- Holds the end of a control cable's sheath on a 25 mm round steel handlebar, so that a hand lever can pull the wire.
- Datum: a point on the bar's axis, z along the bar, y toward the incoming cable. The lever's wire pin is at y -80, z +75 mm, and 16 mm to one side: to +x on the left of the machine, to -x on the right. That is with the lever released; pulled home, the pin is at y -104, z +83 mm, and 23 mm to the same side.
- The wire must pass beside the bar without touching it.
- The sheath ends in an M8 threaded adjuster with a lock nut.
- Pull in the wire: allow 150 N.
- The bar is already bent when this piece is fitted.
- Two per machine, 4,000 a year; outdoors.

The wire must leave the adjuster in line with the pin, or it rubs at the mouth. That line runs at 65 degrees to the bar, so the tab is a flat plate square to the bar with a flange folded up by 65 degrees.

The flange has two 8.3 mm holes, 21 mm each side of the middle. Left and right levers are mirror images, and each uses its own hole, so one piece serves both. The pin swings from 16 to 23 mm out as the lever is pulled, so at 21 mm the wire stays within 3 degrees of the adjuster's line. It also clears the bar's 12.5 mm radius.

The plate does not ring the bar. It ends in an open saddle cut to 25.1 mm, so it goes on from the side after the bar is bent and is welded along the arc. It is laser-cut from 5 mm S235 and bent once at an inside radius equal to its thickness. It is painted with the bar.

CAD program (CadQuery, mm):

```python
"""Cable tab."""

import math
import cadquery as cq

SIDES = (-1, 1)  # the cart's right, its left
BAR_D = 25
TAB_T = 5
TAB_KNEE = 26
TAB_BEND = 65
TAB_HALF = 32
TAB_HOLES = [(s * 21, 15) for s in SIDES]
TAB_SIN = math.sin(math.radians(TAB_BEND))
TAB_COS = math.cos(math.radians(TAB_BEND))
TAB_FLANGE = cq.Plane(
    origin=(0, TAB_KNEE + 2 * TAB_T * TAB_SIN, 2 * TAB_T * (1 - TAB_COS)),
    xDir=(1, 0, 0),
    normal=(0, -TAB_SIN, TAB_COS),
)

base = (
    cq.Workplane("XY")
    .polyline([
        (11, 2), (TAB_HALF, TAB_KNEE - 6), (TAB_HALF, TAB_KNEE),
        (-TAB_HALF, TAB_KNEE), (-TAB_HALF, TAB_KNEE - 6), (-11, 2),
    ])
    .close()
    .extrude(TAB_T)
    .cut(cq.Workplane("XY").circle((BAR_D + 0.1) / 2).extrude(TAB_T))
)

bend = (
    cq.Workplane("XZ", origin=(0, TAB_KNEE, 0))
    .center(0, TAB_T / 2)
    .rect(2 * TAB_HALF, TAB_T)
    .revolve(TAB_BEND, (0, 1.5 * TAB_T, 0), (1, 1.5 * TAB_T, 0))
)

flange = (
    cq.Workplane(TAB_FLANGE)
    .moveTo(-TAB_HALF, 0)
    .lineTo(-TAB_HALF, 26 - 8)
    .tangentArcPoint((8, 8))
    .lineTo(TAB_HALF - 8, 26)
    .tangentArcPoint((8, -8))
    .lineTo(TAB_HALF, 0)
    .close()
    .pushPoints(TAB_HOLES)
    .circle(8.3 / 2)
    .extrude(TAB_T)
)

result = base.union(bend).union(flange)
```
